Please design the collar that ends the stroke of a robot's vertical shaft. Two sit on each shaft, one near either end, so we need 800 a year.

The shaft is 16 mm, hardened, with ball tracks, and must not be drilled or marked. The lower collar strikes a flat steel plate. The upper one carries a glued rubber ring, 40 mm in diameter, on its face and passes out through a 46 mm hole in the cover.

A stop must hold the lift's full push of 330 N. Its position is set at assembly and must be adjustable with a key from the side. For setting the axis to zero, a 4 mm pin goes through the lower collar, parallel to the shaft and 15 mm from its axis. The lower collar is bare to the workplace, close to the gripper.

The shaft may not be marked, so the collar clamps. It is turned from stainless 303, which needs no coating beside the gripper, then slit on one side.

The outside diameter of 42 backs the whole 40 mm rubber ring and clears the 46 mm hole. One M6 screw closes the 1.5 mm slit, 14 mm from the axis; that leaves 2.7 mm of wall between its clearance hole and the bore. At 5 kN of screw force and a friction of 0.12, two gripping sides hold about 2 × 0.12 × 5000 = 1200 N against 330 N.

The head's seat is an 11 mm slot, open to the rim, so a key gets in from the side. The 17 mm height leaves 3 mm above and below it. A reamed hole, 4.02 in diameter and a quarter turn from the slit, takes the zero pin. Both collars are the same, hole included.

The part in CadQuery (millimetres):

```python
"""Stop collar."""

import cadquery as cq

CLEAR = {3: 3.4, 4: 4.5, 5: 5.5, 6: 6.6, 8: 9}
DOWEL_D = 4
SLIP_HOLE = DOWEL_D + 0.02
QUILL_D = 16
COLLAR_D = 42
COLLAR_H = 17
COLLAR_SLIT = 1.5
COLLAR_SCREW_X = 14
COLLAR_SEAT = 4
COLLAR_COUNTERBORE = 11
ROLL_ZERO = (0, 15)                                             # a 4 pin through the lower collar and the steel plate it strikes sets the shaft's height and turn to zero


def sleeve_profile(d, h, bore):
    """A plain sleeve with broken edges."""
    r, c = d / 2, 0.3
    return [(bore / 2, h), (r - c, h), (r, h - c), (r, c), (r - c, 0), (bore / 2, 0)]


COLLAR_PROFILE = sleeve_profile(COLLAR_D, COLLAR_H, QUILL_D)

front = cq.Workplane("XZ", origin=(0, -COLLAR_D / 2, 0))
screw = [(COLLAR_SCREW_X, COLLAR_H / 2)]
collar = (
    cq.Workplane("XZ")
    .polyline(COLLAR_PROFILE)
    .close()
    .revolve(360, (0, 0), (0, 1))
    .cut(cq.Workplane("XY").box(COLLAR_D, COLLAR_SLIT, COLLAR_H, centered=(False, True, False)))
    .copyWorkplane(front)                                   # the head's seat, open to the rim
    .pushPoints([(COLLAR_SCREW_X + COLLAR_D / 4, COLLAR_H / 2)])
    .slot2D(COLLAR_D / 2 + COLLAR_COUNTERBORE, COLLAR_COUNTERBORE)
    .cutBlind(COLLAR_SEAT - COLLAR_D / 2)
    .copyWorkplane(front)
    .pushPoints(screw)
    .circle(CLEAR[6] / 2)
    .cutBlind(-COLLAR_D / 2)
    .copyWorkplane(front)
    .pushPoints(screw)
    .circle(6 / 2)                                          # M6
    .cutBlind(-COLLAR_D)
    .copyWorkplane(cq.Workplane("XY"))
    .pushPoints([ROLL_ZERO])
    .circle(SLIP_HOLE / 2)
    .cutBlind(COLLAR_H)
)

result = collar
```
